- Half of the skin of a pedalling robot's lower leg. It fits outside on the left leg and inside on the right; 60 a year.
- Datum: the knee's axis in the leg's middle plane, where the halves meet. The ankle's axis is 248 mm down.
- Inside runs a 30 wide, 20 deep metal link. Tapping screws, 4.2 mm, enter it at 85 and 195; an M5 screw enters the ankle pin.
- Knee: the thigh ends in a 44 mm radius with a slot 36 wide for this leg's tongue; the slot's root is 67 from the axis. Bush flanges, 19 across, stand 2.8 proud of the link.
- The knee bends up to 106°. Behind it, hard parts must stay 25 apart. The thigh's back tapers from 51 at the hip to 44 over 318.
- A soft foam pad, 12 wide across the leg, is glued to the shoulder beside the tongue and stands about 20 off it. It fills the step there to about 5 from the thigh's end, so that no finger reaches the narrow gap in front.
- Ankle: the foot's tongue, 24.4 wide, turns between the link's walls.
- The crank's screw head passes 40 from the middle plane.
- Load: a hand's push. Gold finish.

The knee decides this shape. At full bend the back of the thigh comes down on the calf, so the hard shoulder behind the knee is a sloping plane, 44 + 25 = 69 mm from the knee's axis. It leans 19.3°, which makes it parallel to the thigh's back at 108°, just past the 106° that occurs. In front, the shoulder follows the thigh's round end on a 50 mm radius, so that gap does not change as the leg moves.

A tongue of 42 mm radius fills the thigh's slot. Each half gives it 17.5 mm, so the two have 0.5 mm of room on either side, and a round opening clears the bush flange.

PA12 printed from powder makes this without a mould. The walls are 2.5 mm and the outer edges are rounded to 7 mm. The half is 32 mm thick, 8 mm clear of the crank's screw.

Bosses stand on the link at both screws and at the ankle, where the rim is cut away for the foot's tongue.

The part in build123d (millimetres):

```python
"""Shank shell A. The front of the shank lies toward -y."""

from math import asin, cos, radians, sin, tan
from build123d import *

Z = Vector(0, 0, 1)
BASE = (Align.CENTER, Align.CENTER, Align.MIN)
CUT = Mode.SUBTRACT
CLEAR = {3: 3.4, 4: 4.5, 5: 5.5, 6: 6.6, 8: 9, 10: 10.5}


def polar(r, angle):
    return r * cos(radians(angle)), r * sin(radians(angle))


SKIN = 2.5  # wall of the shells
THIGH, SHANK = 318, 248
THIGH_NECK = 51
KNEE_R = 44
SHANK_W, SHANK_SHOULDER, ANKLE_R, SHANK_SCREWS = 64, 65, 28, (85, 195)
SHANK_BROW = 32  # the shank's front reaches so near the knee
TONGUE_W = 35
TONGUE_R = 42
TONGUE_L = 84
KNEE_BEND = 108
FINGER_GAP = 25
KNEE_NOTCH = (KNEE_R + 4, -12)
SHOULDER_LEAN = radians(KNEE_BEND - 90) + asin((THIGH_NECK - KNEE_R) / THIGH)  # parallel to the back of the thigh
LIMB_EDGE, BOSS = 7, 14
SHANK_LINK = (30, 20)
LINK_END = 14
BUSH_FLANGE = 19


def half_shell(outline, width, solid=None):
    """Half a limb: a tray that stands on its rim at z = 0, with a rounded outer edge; it isn't hollowed within the sketch solid."""
    with BuildPart() as shell:
        extrude(outline, width / 2)
        fillet(shell.faces().sort_by(Axis.Z)[-1].edges(), LIMB_EDGE)
        with BuildPart(mode=CUT) as room:
            with BuildSketch():
                add(outline)
                offset(amount=-SKIN, kind=Kind.INTERSECTION)
            extrude(amount=width / 2 - SKIN)
            fillet(room.faces().sort_by(Axis.Z)[-1].edges(), LIMB_EDGE - SKIN)
            if solid:
                extrude(solid, width / 2, dir=Z, mode=CUT)
    return shell.part


def boss(x, z0, z1, hole, d=BOSS):
    with Locations((x, 0, z0)):
        Cylinder(d / 2, z1 - z0 - 1, align=BASE)
        Cylinder(hole / 2, z1 - z0, align=BASE, mode=CUT)


def shank_shoulder(y):
    """The point of the shank's hard shoulder at y."""
    return (KNEE_R + FINGER_GAP) / cos(SHOULDER_LEAN) + y * tan(SHOULDER_LEAN), y


def knee_tongue(wall=0):
    """The tongue that fills the knee's fork, or with a wall the room in it; its back falls away from the fork's root."""
    r, end, back = TONGUE_R - wall, TONGUE_L + wall, 180 - KNEE_BEND
    with BuildSketch() as tongue:
        Circle(r)
        Polygon((0, -r), (SHANK_BROW + 2 * SKIN, -r), (end, 4 - r), (end, (r - polar(end, back)[0]) / sin(radians(back))), polar(r, back), align=None)
    return tongue.sketch


top, link = SHANK_W / 2, SHANK_LINK[0] / 2
with BuildPart() as shell:
    with BuildSketch(mode=Mode.PRIVATE) as outline:
        slope = asin((KNEE_R - ANKLE_R) / (SHANK - SHANK_SHOULDER))
        end = (SHANK + ANKLE_R * sin(slope), ANKLE_R * cos(slope))
        with BuildLine():
            Polyline((SHANK_SHOULDER, KNEE_R), end)
            ThreePointArc(end, (SHANK + ANKLE_R, 0), (end[0], -end[1]))
            Polyline((end[0], -end[1]), (0, -KNEE_R - 2), (0, KNEE_R), (SHANK_SHOULDER, KNEE_R))
        make_face()
    with BuildSketch(mode=Mode.PRIVATE) as shoulder:  # it follows the thigh's end, and falls away behind for the knee to bend
        with BuildLine():
            Polyline((-1, -2 * KNEE_R), (SHANK_BROW, -2 * KNEE_R), (SHANK_BROW, -KNEE_R + 6))
            RadiusArc((SHANK_BROW, -KNEE_R + 6), KNEE_NOTCH, -KNEE_R - 6)
            Polyline(KNEE_NOTCH, shank_shoulder(KNEE_NOTCH[1]), shank_shoulder(2 * KNEE_R), (-1, 2 * KNEE_R), (-1, -2 * KNEE_R))
        make_face()
    with BuildSketch(mode=Mode.PRIVATE) as wall:
        offset(shoulder.sketch, SKIN, kind=Kind.INTERSECTION)
    add(half_shell(outline.sketch, SHANK_W, wall.sketch))
    extrude(shoulder.sketch, top, dir=Z, mode=CUT)
    extrude(knee_tongue(), TONGUE_W / 2, dir=Z)
    extrude(knee_tongue(SKIN), link, dir=Z, mode=CUT)
    Cylinder(BUSH_FLANGE / 2 + 1, TONGUE_W, mode=CUT)
    for x in SHANK_SCREWS:
        boss(x, link, top, CLEAR[4])
    boss(SHANK, link, top, CLEAR[5], BOSS + 4)
    with Locations((SHANK + ANKLE_R - LINK_END, 0, 0)):
        Box(2 * ANKLE_R, 4 * ANKLE_R, SHANK_LINK[0] - 2, mode=CUT)  # the ankle's fork

result = shell.part
```
